Each front wheel of a snow plough robot is guided in an upright steel tube that stands outside and slightly ahead of the frame. Two equal parts, one above the other, tie the tube to the frame; design one that serves at all four places.

Datum: the tube's axis, x forward, y towards the frame.
- The tube is 30 mm outside.
- The frame member's flat outer wall lies at y = 35 and ends at x = -20.
- The two parts sit with their undersides 15 and 66 mm above the tube's foot. At full wheel travel a cup comes up to 14 mm above the foot.
- A 22 mm rail leaves the frame between them, its underside about 23 mm above the foot.
- Worst load: 2.9 kN fore and aft at the tube, on the lower one, when a front wheel is driven against a step.
- Salt and snow; 80 a year.

The space for the lower part is about 9 mm high, between cup and rail, so it has to be a flat plate. I take 6 mm S235, laser-cut and welded at both ends. One outline serves both sides of the robot when it is turned over.

The lower plate is welded to the tube on top only: at full wheel travel the cup comes within 1 mm of its underside and would strike a bead there. A 3 mm fillet along the notch, 27 mm long with a throat of 2.1 mm, then carries the 2.9 kN at 51 MPa on average and about 130 MPa at its ends; a fillet on S235 may bear about 200.

A round notch of 30.1 mm seats the tube and positions it for welding. As the frame ends behind the tube, the plate runs back at a slant and meets the wall from x = -58 to -22, just short of the member's end.

Measured square to its slant, the plate is 28 mm wide beside the wall. There 2.9 kN × 24 mm = 70 N m on 6 × 28² / 6 = 784 mm³ gives 89 MPa, and the force along the plate adds 14: together less than half of yield.

CAD program (CadQuery, mm):

```python
"""Head gusset."""

import cadquery as cq

HEAD_Y = 263
MEMBER_Y = 213
MEMBER_W = 30
OUTSIDE_Y = MEMBER_Y + MEMBER_W / 2
GUSSET_T = 6
TUBE_D = 30

reach = HEAD_Y - OUTSIDE_Y
tube = cq.Workplane("XY").circle((TUBE_D + 0.1) / 2).extrude(GUSSET_T)

result = (
    cq.Workplane("XY")
    .polyline([(-58, reach), (-58, reach - 8), (-10, -8), (6, 8), (-22, reach)])
    .close()
    .extrude(GUSSET_T)
    .cut(tube)
)
```
